Behind each foot of a child strapped into a stepping trainer stands an upright steel heel plate, and the heel, often in a thin shoe or only a sock, rests against it at every step with up to about 100 N. The plate is 64 mm wide and rises 53 mm from the floor of the footrest, with a 3 mm bend radius at its foot and top corners rounded to 10 mm; up to 12 mm of the footrest's length can be given up to cushioning. The surface must feel soft and dry to the skin, and 500 cushions are needed a year.

The steel needs a soft face that reaches its edges without taking much room from the foot. I use 8 mm foam with a cloth face, glued on. It leaves 4 mm of the allowed depth unused.

The pad is 64 mm wide and 46 mm high. It covers the plate's full width and ends flush with its top, where a heel would find a bare edge. At the bottom it stops 7 mm above the footrest's floor, clear of the bend, so it lies flat and does not peel. Over the whole pad the 100 N would be 0.035 MPa, but a round heel touches only about a third of it, which makes about 0.1 MPa. Soft upholstery foam goes flat under that and lets the heel feel the steel, so the foam must be a firm closed-cell one, such as EVA, that keeps at least half its thickness at 0.1 MPa.

All four corners have the plate's 10 mm radius, which leaves no sharp tip to lift. A flat outline without holes suits a steel-rule die, which is cheap and cuts foam and cloth in one stroke.

The model, in build123d:

```python
"""Heel pad. Y runs up from a line 27 mm below the footrest's floor, Z from the steel plate toward the heel."""

import math
from build123d import *

PLATE = 4
BEAM = (40, 25, 2, 4)
FOOT_V = BEAM[0] / 2 + PLATE
HEEL_HALF = 32
HEEL_V = 80
PADDING = 8


def outline(corners):
    """A face from corners (x, y) or (x, y, radius)."""
    runs = []
    for before, here, after in zip(corners[-1:] + corners[:-1], corners, corners[1:] + corners[:1]):
        p = Vector(*here[:2])
        if len(here) < 3:
            runs.append((p, None, p))
            continue
        a, b = (Vector(*before[:2]) - p).normalized(), (Vector(*after[:2]) - p).normalized()
        half = math.acos(a.dot(b)) / 2
        back = here[2] / math.tan(half)
        runs.append((p + a * back, p + (a + b).normalized() * (here[2] / math.sin(half) - here[2]), p + b * back))
    return joined(runs)


def joined(runs):
    with BuildSketch() as face:
        with BuildLine():
            for (start, middle, end), following in zip(runs, runs[1:] + runs[:1]):
                if middle is not None:
                    ThreePointArc(start, middle, end)
                if (following[0] - end).length > 1e-6:
                    Line(end, following[0])
        make_face()
    return face.sketch if face.sketch.face().normal_at().Z > 0 else Sketch([-face.sketch.face()])


def between(u, v, r=0):
    """A rectangle from its two spans."""
    return outline([(*p, r) if r else p for p in ((u[0], v[0]), (u[1], v[0]), (u[1], v[1]), (u[0], v[1]))])


with BuildPart() as pad:
    extrude(between((-HEEL_HALF, HEEL_HALF), (FOOT_V + 10, HEEL_V), 10), amount=PADDING)

result = pad.part
```
